Between the front glass of a solar module, 2166 x 1297 x 3.2 mm, and its silicon cells lies a clear layer that must bond both, let the light through and keep water out for 25 years outdoors at -40 to +85 °C. The cells are 0.16 mm thick and sink by half their thickness into this layer, with 0.3 mm round wires soldered on their front faces; a second layer covers them from behind, and the stack is pressed under vacuum at 145 °C. The system runs at 1500 V DC, and 500,000 modules are built a year.

The layer has to flow round brittle cells and wires and then stay put in the sun. I choose a clear EPDM film that melts and cross-links at the 145 °C of the press. It needs no separate glue, and once cured it doesn't melt again at 85 °C.

Thickness follows from what sinks into it. Half a cell and one wire take 0.08 + 0.3 = 0.38 mm. A 0.5 mm film leaves 0.12 mm between wire and glass, so the wires don't press on the pane.

The outline is the glass's own, 2166 x 1297 mm, so the bond reaches the edge all round. It has no openings, because nothing leaves through the front. The film is cut from the roll 12 mm oversize on every side and trimmed along the glass after pressing. It therefore needs no exact placing, and shrinkage in the press can't leave a bare edge.

CAD program (CadQuery, mm):

```python
"""Front encapsulant."""

import cadquery as cq

LENGTH = 2172
WIDTH = 1303
GLASS_INSET = 3
FILM_T = 0.5
PANE_L, PANE_W = LENGTH - 2 * GLASS_INSET, WIDTH - 2 * GLASS_INSET
thickness = FILM_T

result = cq.Workplane("XY").rect(PANE_W, PANE_L).extrude(thickness)
```
